We need a bent shaft that drives a corner leg of a walking robot; 4,000 a year. It turns endlessly about an axis that leans 27° outward from the vertical. Its upper end is bent so that the leg swings a little over 18° each way about the vertical.

Datum: where the two axes cross, z up the shaft. A gear, 6.2 mm long, is pressed on from z=-44.6 and must stop at -38.4; its bore is 1.92 mm with a flat 0.6 mm from the axis, on the side towards which the shaft bends. A bearing of 2.05 mm bore runs from -38.3 to -16.8, and a pressed-on collar from -16.7 to -13.1. On the bent arm slide two balls, 4 mm long with 2.05 mm bores. Their centres reach 10.7 and 28.2 mm from the datum.

The inner ball pushes sideways with 1.5 N in walking, and with about 40 N if a child blocks the leg. Torque is at most 0.065 N m.

The swing settles the bend: sin 18.3° x sin 27° gives 8.2°. The bores ask for 2 mm round, so wire bending makes the whole part from one piece. I choose stainless spring steel.

At the bearing's mouth the 40 N acts 27.5 mm away: 1,100 N mm on 0.785 mm³, about 1,400 MPa. Only hard wire comes near that, so it is to be tested.

The arm is 31 mm long. The outer ball's far face reaches 30.2 mm, so it stays on the full diameter, just short of the 0.3 mm end chamfer. The bend has an 8 mm radius and uses only 0.6 mm of the arm, well clear of the inner ball.

A flat, 0.4 mm deep and 6.2 mm long, is ground at the lower end. It times the gear, and its end is the gear's stop. A groove, 1.8 mm in diameter and 0.8 mm wide, lets the pressed gear close in and stay.

The part in FreeCAD (millimetres):

```python
"""Corner crank."""

from math import cos, radians, sin, tan
import FreeCAD as App
import Part
from FreeCAD import Vector

ROD_D = 2
ROD_CHAMFER = 0.3
HIP_RADIUS = 43
TILT = 27  # of each shaft from the vertical
SIN_TILT = sin(radians(TILT))
FAN = 17  # from one shaft to the next, seen from above
BEND_AT = HIP_RADIUS / SIN_TILT
CORNER_BEND = 8.2
BEND_R = 8
CRANK_ARM = 31
MODULE = 0.5
TEETH = 14
FACE = 4
GEAR_AT = MODULE * TEETH / 2 / (SIN_TILT * sin(radians(FAN / 2)))
GEAR_FOOT = GEAR_AT - FACE / 2
GEAR_LONG = 6.2
FLAT_DEEP = 0.4  # the flat that times each gear on its shaft
RING_D, RING_W, RING_AT = 1.8, 0.8, 1.5  # the groove into which a pressed-on gear closes, and its place over the gear's foot
CRANK_STEM = BEND_AT - GEAR_FOOT


def ring_groove(z):
    foot = Vector(0, 0, z + RING_AT)
    return Part.makeCylinder(ROD_D, RING_W, foot).cut(Part.makeCylinder(RING_D / 2, RING_W, foot))


bend = CORNER_BEND
bend_long = BEND_R * tan(radians(bend / 2))  # from the corner to each end of the arc
bend_centre = Vector(BEND_R, 0, -bend_long)
arm_dir = Vector(sin(radians(bend)), 0, cos(radians(bend)))
foot = Vector(0, 0, -CRANK_STEM)
tip = arm_dir * CRANK_ARM

disc = Part.Face(Part.Wire(Part.makeCircle(ROD_D / 2, Vector(0, 0, -bend_long))))
stem = disc.extrude(Vector(0, 0, bend_long - CRANK_STEM))
elbow = disc.revolve(bend_centre, Vector(0, 1, 0), bend)
arm = disc.rotated(bend_centre, Vector(0, 1, 0), bend).extrude(arm_dir * (CRANK_ARM - bend_long))
shaft = stem.multiFuse([elbow, arm]).removeSplitter()

ends = [e for e in shaft.Edges if min(e.CenterOfMass.distanceToPoint(p) for p in (foot, tip)) < 1e-3]
shaft = shaft.makeChamfer(ROD_CHAMFER, ends)
shaft = shaft.cut(Part.makeBox(ROD_D, ROD_D, GEAR_LONG, Vector(ROD_D / 2 - FLAT_DEEP, -ROD_D / 2, -CRANK_STEM)))
shaft = shaft.cut(ring_groove(-CRANK_STEM))

result = shaft
Part.show(result)
```
